The last cuff of a powered elbow orthosis holds the forearm just above the wrist. Something soft must lie between the arm and the cuff's hard shell and strap.

- Forearm here: about 240 mm round (76 mm diameter). Thinner arms are taken up by the strap.
- Shell: 41 mm long, 34 mm wide, curved to 43 mm radius, on the outer side of the arm.
- Strap: 35 mm wide, drawn once round the arm.
- Force: up to 52 N across the arm for seconds.
- The patient can't slip the hand through a closed ring easily.
- It comes off for washing and goes back without tools.
- Room along the arm: 50 mm.
- Quantity: five a year.

The gap between a 38 mm arm radius and a 43 mm shell sets the thickness at 5 mm. Fabric-faced foam fills it: soft, washable and kind to skin.

I make the pad 46 mm wide. That is more than both strap and shell, so both lie wholly on foam. The strap carries the load, and foam this thin and soft spreads it little, so at 52 N the mean pressure is 52 / (35 x 76), about 20 kPa. The full 46 mm would give 15 kPa, but the margins beside the strap bear little.

It is a flat strip rolled round the arm, not a closed ring. It opens for a stiff hand. The ends leave a 3 degree gap, about 2 mm, so on a 76 mm arm they meet without overlapping into a ridge. At mid-thickness the strip is about 252 mm long.

That length doesn't suit thinner arms: once the strap has drawn the pad in by those 2 mm, the ends butt and then buckle or overlap into a ridge. A gap wide enough for an arm 210 mm round would leave 32 mm of the strap on bare skin on a 240 mm one. So I have each strip cut to its wearer: the arm's girth, taken with a snug tape, + 5 x pi - 2, which is 14 mm more than the girth. An arm 210 mm round gets a strip of 224 mm. The program draws the strip for the 76 mm arm; a new wearer needs a new strip.

Both edges are straight. The crook of the elbow, where a straight edge would dig in, is far off; the wrist is near, but the pad ends short of it. The strip is cut flat from sheet and held to the shell by hook patches, from which it peels for washing.

CAD program (CadQuery, mm):

```python
"""Wrist pad."""

import cadquery as cq

radius, start, end = 43, 183, 229
PAD_T = 5
PAD_SEAM = 3  # degrees, on a 76 mm arm; for each wearer the flat strip is cut to the arm's girth + 14

width = end - start
pad = (
    cq.Workplane("XZ")
    .moveTo(radius - PAD_T / 2, 0)
    .rect(PAD_T, width)
    .revolve(360 - PAD_SEAM, (0, 0), (0, 1))
    .rotate((0, 0, 0), (0, 0, 1), -90 + PAD_SEAM / 2)
)

result = pad
```
